We need a ring that joins an alumina tube, vacuum-tight, to the heavy copper body of a variable capacitor. One sits at each end of the tube, and the same part must fit both places.

Measured from the copper seat, the ceramic's end face is 4 mm away. It is ground, metallised and flat from 52 to 62 mm across. One seat is a flat face with a spigot 53.94 mm across and 0.8 mm high. The other is a recess 57.06 mm across and 0.5 mm deep. A bellows 45 mm across passes through the middle.

The capacitor is sealed in a vacuum furnace run near 800 °C. While cooling, copper shrinks about 0.5 mm more than alumina across 57 mm, and the ceramic must not crack. Afterwards there is vacuum inside and air outside, which also presses the joint together with about 260 N. We build 2,000 capacitors a year, so 4,000 rings.

The ceramic and the copper body part company by 0.25 mm a side as they cool, so something between them has to yield. I let a thin copper wall do it. Oxygen-free copper stands the furnace, gives off no vapour and comes out soft.

The wall is 0.5 mm thick and free over 3.2 mm. Its edge, 56 to 57 mm across, is butt-brazed near the middle of the ceramic's flat end. The air load is small for it: 260 N / (π × 56.5 × 0.5 mm²) = 3 MPa.

The other end is a foot 0.8 mm thick and 1.5 mm wide, which keeps the ring round and gives the braze a flat face. Its 54 mm bore fits the spigot and its 57 mm outside fits the recess, each with 0.06 mm for filler, so one ring serves both seats. Chamfers of 0.2 mm on the foot take filler at the seam.

The ring is turned from tube. The sealing edge is faced before parting off, while the stock still supports it.

The model, in build123d:

```python
"""Seal ring. A thin wall on a flat foot. Its edge is butt-brazed to the ceramic, and the wall yields as the two cool."""

from build123d import *

SEAM = 0.2  # chamfers that take the filler at a seam
RING_D, RING_H = 57, 4
RING_BORE = 54
RING_FOOT = 0.8
RING_WALL = 0.5
UP = (Align.CENTER, Align.CENTER, Align.MIN)


def boss(d, z0, z1, mode=Mode.ADD):
    """A round feature from z0 up to z1."""
    with Locations((0, 0, z0)):
        Cylinder(d / 2, z1 - z0, align=UP, mode=mode)


def bore(d, z0, z1):
    boss(d, z0, z1, Mode.SUBTRACT)


def rims(piece, *places):
    """The round edges at these (diameter, height)."""
    return [edge for edge in piece.edges().filter_by(GeomType.CIRCLE)
            if any(abs(2 * edge.radius - d) + abs(edge.arc_center.Z - z) < 0.01 for d, z in places)]


with BuildPart() as ring:
    boss(RING_D, 0, RING_H)
    bore(RING_BORE, 0, RING_H)
    bore(RING_D - 2 * RING_WALL, RING_FOOT, RING_H)
    chamfer(rims(ring, (RING_D, 0), (RING_BORE, 0)), SEAM)

result = ring.part
```
